A book bin's platform is kept level by two scissors. Each scissor's ends run in a track on the floor and another under the platform. All four are to be one part.

Positions from the track's middle and from the panel it is fixed to:
- Pins of 8 mm, axes 14 mm off the panel. One stays at -280 mm; the other slides from 175 (platform up) to 277 (down).
- The upper end of travel is to be stopped here.
- At least 12 mm of each pin's length is free for this part.
- With the platform down, the panels are 89 mm apart and 2,000 N must be carried without loading the arms.
- The scissor's middle pin, with a 13 mm head, then lies halfway between the panels, within 2 mm of the track's middle.
- Panels: 12 mm plywood. The bin is 642 mm long inside.
- Runs dry and quietly; 800 a year.

Steel pins must slide here for years without grease, which suits acetal. The part is a flat bar, 610 × 44.5 mm, cut by laser from 10 mm sheet, which leaves at least 2 mm of the pin's length as play.

The height is half of 89 mm, so upper and lower tracks meet at the end of travel and carry the load themselves: 2,000 / (2 × 590 × 10) = 0.17 MPa. A notch of 10 mm radius in the meeting edge clears the middle pin's head.

The fixed pin has an 8.3 mm hole. The slot's inner end stops the sliding pin at 175 mm and so sets the platform's top. Its outer end lies about 4 mm beyond the lowest position, so that the tracks always meet first.

Three M5 threads, 16 mm deep, go into the edge on the panel. The outer two sit at 296 mm, beyond the pins, which they would otherwise cut into.

The model, in build123d:

```python
"""Scissor track. Lies on y = 0, with a hole for one arm and a slot for the other; the notch clears the middle pin."""

import math
from build123d import *

def cos(angle):
    return math.cos(math.radians(angle))


PITCH = {3: 0.5, 4: 0.7, 5: 0.8, 6: 1, 8: 1.25, 10: 1.5}
CORE = {3: 2.5, 4: 3.3, 5: 4.2, 6: 5, 8: 6.8, 10: 8.5}
BIN_Z = 327
PROFILE = 35
FLOOR_T = 12
FLOOR_TOP = BIN_Z + PROFILE + FLOOR_T
PLATFORM_Z = 728
PLATFORM_TRAVEL = 265
ARM_L = 560
TRACK_L = 610
TRACK_T = 10
TRACK_PIN = 14
TRACK_NOTCH_R = 10
TRACK_SCREWS_X = (-296, 60, 296)
TRACK_H = (PLATFORM_Z - PLATFORM_TRAVEL - FLOOR_TOP) / 2  # the tracks meet at the end of the travel and carry the load
ARM_PIN_D = 8
ARM_PIN_PLAY = 0.3
ARM_ANGLE = math.degrees(math.asin((PLATFORM_Z - FLOOR_TOP - 2 * TRACK_PIN) / ARM_L))
SLIDE_X = ARM_L * (cos(ARM_ANGLE) - 0.5)
DOWN = (0, 0, -1)


def facing(origin, z, x=None):
    """The place at origin whose z axis points along z."""
    return Plane(origin, x_dir=x, z_dir=z).location


def tapped(size, depth):
    """A blind thread in the part being built: down from the current locations, with its core hole."""
    add(Solid.make_cylinder(size / 2, depth, Plane(Vector(), z_dir=DOWN)), mode=Mode.SUBTRACT)
    add(Solid.make_cylinder(CORE[size] / 2, depth + 3 * PITCH[size], Plane(Vector(), z_dir=DOWN)), mode=Mode.SUBTRACT)


start, end = SLIDE_X + ARM_PIN_PLAY / 2, ARM_L / 2 + 1
with BuildPart() as track:
    with BuildSketch():
        Rectangle(TRACK_L, TRACK_H, align=(Align.CENTER, Align.MIN))
        with Locations((-ARM_L / 2, TRACK_PIN)):
            Circle((ARM_PIN_D + ARM_PIN_PLAY) / 2, mode=Mode.SUBTRACT)
        with Locations(((start + end) / 2, TRACK_PIN)):
            SlotCenterToCenter(end - start, ARM_PIN_D + ARM_PIN_PLAY, mode=Mode.SUBTRACT)
        with Locations((0, TRACK_H)):
            Circle(TRACK_NOTCH_R, mode=Mode.SUBTRACT)
    extrude(amount=TRACK_T / 2, both=True)
    with Locations(*[facing((x, 0, 0), (0, -1, 0)) for x in TRACK_SCREWS_X]):
        tapped(5, 16)

result = track.part
```
